A lamp's arm swings on top of its column, and this piece is the bearing there. Datum is the column's upper end face, 26.4 mm across with a 22 mm bore that is open at least 25 mm down.

From below comes a pipe with a 17 mm thread, 18 to the inch. It pulls the piece down on the column with 1 kN, and its end must seat exactly 10 mm below the datum, because a spring further down bears on its other end. Through the pipe rises the arm's ground steel stem, 11.95 mm thick. The arm's hub rests on a steel shim ring, 12 by 18 mm, whose underside is 6.5 mm above the datum.

The arm hangs out to one side: 0.8 N m of tilt all the time, 5.1 N m when someone lifts the lamp by its end. It turns ten times a day for ten years, greased. The part above the column is in view, in bright brass. Yearly need: 20,000.

The stem needs a long, square bearing, and the pipe a firm seat. One turned piece of free-cutting brass does both, and greased steel runs well in it.

A 12 mm reamed bore runs from the pipe's seat to the top face, 16.5 mm long. The top face and the bore are cut in one chucking, so the hub's face sits square to the stem.

Below the datum a spigot 21.6 mm across and 22 mm long enters the column's bore with 0.2 mm of play all round. It is tapped from below. The last 4.5 mm of the hole are relieved to 17.4 mm, so the tap runs out and the pipe seats on the floor and not on a half-cut thread. The wall there is still 2.1 mm.

Above, a rounded bead 31 mm across covers the column's edge and takes the clamp force. It tapers to a land of 18.6 mm, just wider than the shim ring. Polish and lacquer are kept off the bearing surfaces.

CAD program (CadQuery, mm):

```python
"""Collar. The post's bearing: tapped from below for the pipe, which is screwed home on the hole's floor, and reamed for the stem."""

import cadquery as cq

PIPE_D = 17
PIPE_IN = 12
BORE_R = 11
SHELL_PLAY = 0.2
STEM_D = 12
COLLAR_R, COLLAR_H, COLLAR_BEAD, COLLAR_SPIGOT = 15.5, 6.5, 2, 22
COLLAR_RELIEF = 4.5
COLLAR_RELIEF_D = PIPE_D + 0.4
COLLAR_TOP = [(COLLAR_R, 0, COLLAR_BEAD), (COLLAR_R, 4.5, COLLAR_BEAD), (10.5, 5.3, 1), (9.3, COLLAR_H)]
COLLAR_STEM = [(BORE_R - SHELL_PLAY - 0.5, -COLLAR_SPIGOT), (BORE_R - SHELL_PLAY, 0.5 - COLLAR_SPIGOT), (BORE_R - SHELL_PLAY, 0)]


def section(corners):
    """The half section of a round piece."""
    points = [c[:2] for c in corners]
    sketch = cq.Sketch().polygon([*points, points[0]])
    for x, y, *radius in corners:
        if radius:
            sketch = sketch.reset().vertices(cq.selectors.NearestToPointSelector((x, y, 0))).fillet(radius[0])
    return sketch.reset()


collar = (
    cq.Workplane("XZ")
    .placeSketch(section([(0, -COLLAR_SPIGOT), *COLLAR_STEM, *COLLAR_TOP, (0, COLLAR_H)]))
    .revolve(360, (0, 0, 0), (0, 1, 0))
    .faces(">Z")
    .workplane(origin=(0, 0, 0))
    .hole(STEM_D)
)
pipe = cq.Workplane("XY", origin=(0, 0, -COLLAR_SPIGOT)).circle(PIPE_D / 2).extrude(PIPE_IN)
relief = cq.Workplane("XY", origin=(0, 0, PIPE_IN - COLLAR_SPIGOT)).circle(COLLAR_RELIEF_D / 2).extrude(-COLLAR_RELIEF)

result = collar.cut(pipe).cut(relief)
```
